A pallet truck's load wheel runs on a fixed 40 mm axle between two cheeks 110 mm apart. We need the hub between tyre and bearings.

1. Carry a bonded polyurethane tread, 240 outside, 196 inside and 95 wide.
2. Take two sealed 6208 bearings, 40 × 80 × 18, both inside the tread's width. A loose spacer will separate their inner rings.
3. Carry 13.4 kN radially at walking speed, plus side thrust in turns.
4. Let a workshop change the bearings without special tools.
5. Work on dusty warehouse floors. The yearly need is 200.
6. Take an M6 × 12 button-head screw in the outer face, 70 mm from the axis.

Both bearings should share one true bore, because seats cut from opposite ends would add their errors. The 79.98 mm bore therefore runs in from the outer face to a 72 mm shoulder, and both bearings enter from that side. A DIN 472 circlip holds the pair. With the circlip out, they can be drawn again.

The bearings sit 9 mm in from each end of the hub. Their centres are then 59 mm apart, which steadies the wheel against side thrust, and running straight each carries 13.4 / 2 = 6.7 kN. In a turn, side thrust acts on the tread 120 mm below the axle: each kN of it adds 120 / 59 = 2.0 kN to one bearing's radial load and takes as much off the other's.

The hub is turned in two chuckings from S355 hollow bar, which saves drilling out the core. Its outside is 196 mm for the tread, with 1.5 mm bevels. Both faces are recessed 3 mm inside a raised rim, and the outer one has an M6 hole. The hub is painted with its seats masked.

The model, in CadQuery:

```python
"""Wheel hub."""

import cadquery as cq

WHEEL_W = 95
HUB_D = 196
HUB_SCREW_R = 70
WHEEL_BEARING, BEARING_INSET = (40, 80, 18), 9  # 6208
PITCH = {3: 0.5, 4: 0.7, 5: 0.8, 6: 1, 8: 1.25, 10: 1.5, 12: 1.75, 16: 2, 20: 2.5}


def tapped(body, d, depth, x, y, z):
    """A blind thread, drilled three pitches deeper."""
    return (
        body.copyWorkplane(cq.Workplane("XY", origin=(0, 0, z)))
        .pushPoints([(x, y)])
        .hole(d, depth)
        .pushPoints([(x, y)])
        .hole(d - PITCH[d], depth + 3 * PITCH[d])
    )


def turned(*profile):
    """Revolves a half section of (diameter, z) about Z."""
    return (
        cq.Workplane("XZ")
        .polyline([(d / 2, z) for d, z in profile])
        .close()
        .revolve(360, (0, 0, 0), (0, 1, 0))
    )


seat, clip_z = WHEEL_BEARING[1] - 0.02, WHEEL_W - BEARING_INSET
part = turned(
    (172, 0), (HUB_D - 3, 0), (HUB_D, 1.5), (HUB_D, WHEEL_W - 1.5), (HUB_D - 3, WHEEL_W), (172, WHEEL_W), (166, WHEEL_W - 3),
    (seat + 1.6, WHEEL_W - 3), (seat, WHEEL_W - 3.8), (seat, clip_z + 2.65), (83.5, clip_z + 2.65), (83.5, clip_z),
    (seat, clip_z),  # DIN 472 groove
    (seat, BEARING_INSET), (72, BEARING_INSET), (72, 3), (166, 3),
)
part = tapped(part, 6, 14, 0, HUB_SCREW_R, WHEEL_W - 3)

result = part
```
